At the end of a robot's boom, a round stem carries a search head forward. Your part holds that stem to the boom's wrist frame and lets it be removed in the field with a hex key.

Datum: the stem's axis where it leaves the frame's flat front face. The stem is 20 mm in diameter and starts to widen 70 mm ahead of the face. The frame is 20 mm thick, with 5.5 mm holes 32 and 75 mm above the axis, reached from behind. The part may be up to 80 mm wide and 95 mm high above the axis.

Bumps bend the joint with 24 Nm, head downward. A snagged head twists the stem with 4 Nm, and it must not turn. It works outdoors in all weather. We build 20 a year.

Bending asks for height against the frame, and twist asks for grip on the stem. One block milled from 6061-T6 gives both.

A 60 mm long barrel, bored 20 mm, stops 10 mm short of the widening stem. A 2 mm slit opens it on one side, and two M5 screws draw the lugs shut. At 3 kN a screw and a friction of 0.12, the grip is about 0.12 × 2 × 6,000 N × 10 mm = 14 Nm, against 4 Nm.

Above the barrel a 12 mm web rises to 87 mm and takes two M5 threads, 12 mm deep, in its rear face. If the joint tips about the barrel's lower edge, the upper screw sees about 200 N from 24 Nm. The web tapers from 46 mm deep near the barrel to 16 mm at the top, because the bending moment fades upward.

The model, in CadQuery:

```python
"""Wrist clamp. A slit clamp under a gusset; the origin is the bore's mouth on the seating face."""

import cadquery as cq

PITCH = {3: 0.5, 4: 0.7, 5: 0.8, 6: 1, 8: 1.25, 12: 1.5, 16: 1.5}  # M12 and M16 are gland threads to EN 60423
CLEAR = {3: 3.4, 4: 4.5, 5: 5.5, 6: 6.6, 8: 9}  # ISO 273 medium
STEM_Z, STEM_D = -57, 20
CLAMP_L, CLAMP_R, CLAMP_LUG, CLAMP_LUG_H, CLAMP_SLIT, CLAMP_WEB, CLAMP_TOP = 60, 17, 34, 18, 2, 12, 30
CLAMP_SCREWS, CLAMP_SCREW_X, CLAMP_TAPS = (14, 47), 25, (-25, 18)


def drilled(body, plane, places, d, depth):
    """Holes at places (u, v) on the plane, sunk against its normal."""
    return body.cut(cq.Workplane(plane).pushPoints(places).circle(d / 2).extrude(-depth))


def tapped(body, plane, places, d, depth):
    """Blind threads, drilled three pitches deeper."""
    body = drilled(body, plane, places, d, depth)
    return drilled(body, plane, places, round(d - PITCH[d], 1), depth + 3 * PITCH[d])


def outline(corners):
    """A face through corners (u, v) or (u, v, radius)."""
    points = [c[:2] for c in corners]
    face = cq.Sketch().polygon(points + points[:1])
    for corner in corners:
        if corner[2:]:
            nearest = cq.selectors.NearestToPointSelector((corner[0], corner[1], 0))
            face = face.reset().vertices(nearest).fillet(corner[2])
    return face.reset()


top, web, lug = CLAMP_TOP - STEM_Z, CLAMP_WEB / 2, CLAMP_LUG_H / 2
seat = cq.Plane(origin=(0, 0, 0), xDir=(1, 0, 0), normal=(0, 1, 0))  # v runs along -z

clamp = cq.Workplane("XZ").placeSketch(
    outline([(-CLAMP_R, -CLAMP_R, 16.9), (CLAMP_R - 8, -CLAMP_R, 10), (CLAMP_R, -lug, 9), (CLAMP_LUG, -lug, 2), (CLAMP_LUG, lug, 2), (CLAMP_R, lug, 9), (web, CLAMP_R + 3, 9),
             (web, top, 2), (-web, top, 2), (-web, CLAMP_R + 3, 9), (-CLAMP_R, lug, 16)])
).extrude(CLAMP_L)
clamp = clamp.cut(
    cq.Workplane("YZ").placeSketch(
        outline([(-CLAMP_L - 1, CLAMP_R + 8), (-CLAMP_L + 14, CLAMP_R + 8, 9), (-16, top + 1), (-CLAMP_L - 1, top + 1)])
    ).extrude(CLAMP_R, both=True)
)
clamp = drilled(clamp, seat, [(0, 0)], STEM_D, CLAMP_L)
clamp = clamp.cut(
    cq.Workplane("XY").box(CLAMP_LUG + 1, CLAMP_L, CLAMP_SLIT, centered=(False, False, True)).translate((0, -CLAMP_L, 0))
)
screws = [(CLAMP_SCREW_X, -y) for y in CLAMP_SCREWS]
clamp = drilled(clamp, cq.Plane.named("XY", origin=(0, 0, lug)), screws, CLEAR[5], lug)
clamp = drilled(clamp, cq.Plane.named("XY"), screws, 5, lug)
clamp = tapped(clamp, seat, [(0, STEM_Z - z) for z in reversed(CLAMP_TAPS)] if seat.yDir.z > 0 else [(0, -(z - STEM_Z)) for z in CLAMP_TAPS], 5, 12)

result = clamp
```
